Eighteen rollers, 5 mm in diameter and 15.8 mm long, run between a 42.40 mm crankpin and the 52.42 mm eye of a connecting rod that is 19 mm wide. They need a cage to keep them parallel and evenly spaced at up to 5,500 rpm, with the whole bearing swinging round on a 55.6 mm throw. Neighbouring cages leave 19.76 mm of room along the pin. At assembly the rollers are laid in from outside with grease, the cage goes into the rod's eye, and only later does the pin pass through, so the rollers mustn't fall inward meanwhile. The pin has a small lead on its end. Oil comes from a hole in the pin. One per crank, 40,000 a year.

The throw flings the cage outward, so the rod's hardened eye should guide it. The outside is 52.22 mm, with 0.2 mm of play, while the 43.6 mm bore stays clear of the pin.

It is turned from tempered 42CrMo4 tube, seamless and strong enough for the swinging load. The windows are cut through, and copper plating covers the rubbing surfaces. At 19 mm wide, it keeps closed rings of about 1.5 mm beyond the windows.

Each window gives its roller 0.15 mm of play both ways. In the middle, the bars are sunk to a 45.4 mm diameter and their edges close to a 4.75 mm gap, below the rollers' centres. These lips catch a roller after it drops about 0.35 mm, and the pin's lead and the roller's own rounded edge let the pin lift it again. In running, the roller is only about 4.5 mm wide at that height, so the lips stand clear and the full-width window flanks guide it.

The part in CadQuery (millimetres):

```python
"""Wide cage."""

import cadquery as cq

CHAMFER = 0.5
PIN_D = 42.4
ROLLER_D = 5
ROLLERS = 18
LONG_ROLLER = 15.8
RADIAL_PLAY, WINDOW_PLAY = 0.02, 0.15  # the rollers are graded to suit pin and rod
BIG_BORE = PIN_D + 2 * ROLLER_D + RADIAL_PLAY
WINDOW_ANGLES = [n * 360 / ROLLERS for n in range(ROLLERS)]
WIDE_CAGE = 19
CAGE_BORE = 43.6
CAGE_EDGE = 0.2
CAGE_D = BIG_BORE - 0.2  # rides in the rod's eye
CAGE_WAIST, CAGE_FILLET, LIP_GAP = 45.4, 1, 4.75  # lips on the bars' sunk middles keep the rollers from dropping inward, and run clear of them


def mirrored(points):
    """A half profile, and on from it its mirror image about z = 0."""
    return points + [(r, -z) for r, z in reversed(points)]


def cage_profile(width, roller):
    """The outside from one end face to the other: two guide lands with a waist between them."""
    land = [(CAGE_D / 2 - CAGE_EDGE, width / 2), (CAGE_D / 2, width / 2 - CAGE_EDGE), (CAGE_D / 2, roller / 4), (CAGE_WAIST / 2, roller / 4)]
    return mirrored(land)


def cage_window(roller):
    """Corners across and along the cage: full width at the lands, narrower between the lips."""
    side, end, lip = (ROLLER_D + WINDOW_PLAY) / 2, (roller + WINDOW_PLAY) / 2, roller / 4 - CAGE_FILLET
    half = mirrored([(side - CAGE_EDGE, end), (side, end - CAGE_EDGE), (side, lip + CHAMFER), (LIP_GAP / 2, lip)])
    return half + [(-across, along) for across, along in reversed(half)]


width = WIDE_CAGE
roller = LONG_ROLLER

cage = (
    cq.Workplane("XZ")
    .polyline([(CAGE_BORE / 2, width / 2), *cage_profile(width, roller), (CAGE_BORE / 2, -width / 2)])
    .close()
    .revolve(360, (0, 0, 0), (0, 1, 0))
    .edges(cq.selectors.RadiusNthSelector(1))  # the waist's two corners
    .fillet(CAGE_FILLET)
)

window = cq.Workplane("YZ").polyline(cage_window(roller)).close().extrude(CAGE_D)
for angle in WINDOW_ANGLES:
    cage = cage.cut(window.rotate((0, 0, 0), (0, 0, 1), angle))

result = cage
```
